Air leaks under the lid of a suction duct unless something closes the gap, and that is this part's job. The duct belongs to a window cleaning robot and runs 3 kPa below the air outside.

Seen from above, with the duct's centre as datum, the middle of its wall follows a rectangle of 104 x 51.5 mm. Each short end is cut in by an arc of radius 27.7 mm, centred 74 mm from the datum on the long axis. The wall is 1.6 mm thick. The flat lid comes to rest 1 mm above its top. Just 0.2 mm outside the wall, neighbouring walls rise to the lid in places, and behind each arc a gear turns 0.9 mm from the wall, in a hollow of the lid whose edge is flush with the wall's outer face, so nothing may spread that way; inward there are several millimetres free. Both faces are moulded plastic and may be a few tenths out of flat. The line fits the part to the lid by hand before closing. Damp air, 0 to 40 °C, 100,000 a year.

The gap is 1 mm and the faces may be a few tenths out, so the seal must be soft and thicker than the gap. Closed-cell foam 1.5 mm thick is squeezed by a third. That leaves 0.5 mm to take up warp before the joint opens, and closed cells don't let air or damp through.

It is one closed loop, die-cut from self-adhesive sheet, so there is no butt joint to leak and it stays on the lid while that is turned over.

The strip is 3.2 mm wide on a 1.6 mm wall. Its outer edge is flush with the wall's outer face, because taller walls stand just beyond. All the spare width lies inward, where it still covers the wall if the loop is stuck on a little too far out. Little means 0.2 mm beside the taller walls, where the lid would pinch the foam, and less than 0.9 mm at the arcs, where the gears would rub it. So the line sets the arcs flush with the edges of the lid's hollows. Corners are rounded 0.6 mm.

CAD program (FreeCAD, mm):

```python
"""Duct gasket."""

import math
import FreeCAD as App
import Part
from FreeCAD import Vector


def polar(r, angle, x=0, y=0):
    return x + r * math.cos(math.radians(angle)), y + r * math.sin(math.radians(angle))


PAD_X = 74  # centre of each end's arc from the duct's centre
THIN = 1.6
MODULE = 0.8
STARTS, WHEEL_TEETH, PINION_TEETH, GEAR_TEETH = 2, 43, 13, 64
WORM_PD = 6.4
HELIX = math.degrees(math.asin(STARTS * MODULE / WORM_PD))
WORM_PITCH = math.pi * MODULE / math.cos(math.radians(HELIX))
WHEEL_PD = WHEEL_TEETH * WORM_PITCH / math.pi
PIN_BEARING = 41  # degrees; it and the gear sizes above serve only to place the duct's sides
PIN_X, PIN_Y = polar(MODULE * (PINION_TEETH + GEAR_TEETH) / 2, PIN_BEARING, PAD_X)
WORM_Y = PIN_Y + (WHEEL_PD + WORM_PD) / 2
GASKET_T, GASKET_W = 1.5, 3.2
CASE_R = 27.7
HUMP_FROM = 52
HUMP_R = 15.4
CHANNEL_Y = WORM_Y - HUMP_R  # middle of the duct's sides


def duct_plan(grow):
    """The duct's plan, grown outward from the middle of its wall."""
    x, y = HUMP_FROM + grow, CHANNEL_Y + grow
    r = CASE_R - grow
    arc_x = PAD_X - r
    arc_y = math.sqrt(r**2 - (PAD_X - x) ** 2)
    top = Part.makePolygon(
        [Vector(x, arc_y, 0), Vector(x, y, 0), Vector(-x, y, 0), Vector(-x, arc_y, 0)]
    )
    left = Part.Arc(Vector(-x, arc_y, 0), Vector(-arc_x, 0, 0), Vector(-x, -arc_y, 0)).toShape()
    bottom = Part.makePolygon(
        [Vector(-x, -arc_y, 0), Vector(-x, -y, 0), Vector(x, -y, 0), Vector(x, -arc_y, 0)]
    )
    right = Part.Arc(Vector(x, -arc_y, 0), Vector(arc_x, 0, 0), Vector(x, arc_y, 0)).toShape()
    return Part.Face(Part.Wire([*top.Edges, left, *bottom.Edges, right]))


up = Vector(0, 0, GASKET_T)
gasket = duct_plan(THIN / 2).extrude(up)
gasket = gasket.cut(duct_plan(THIN / 2 - GASKET_W).extrude(up))
upright = [e for e in gasket.Edges if e.BoundBox.ZLength > GASKET_T / 2]
gasket = gasket.makeFillet(0.6, upright)

result = gasket
Part.show(result)
```
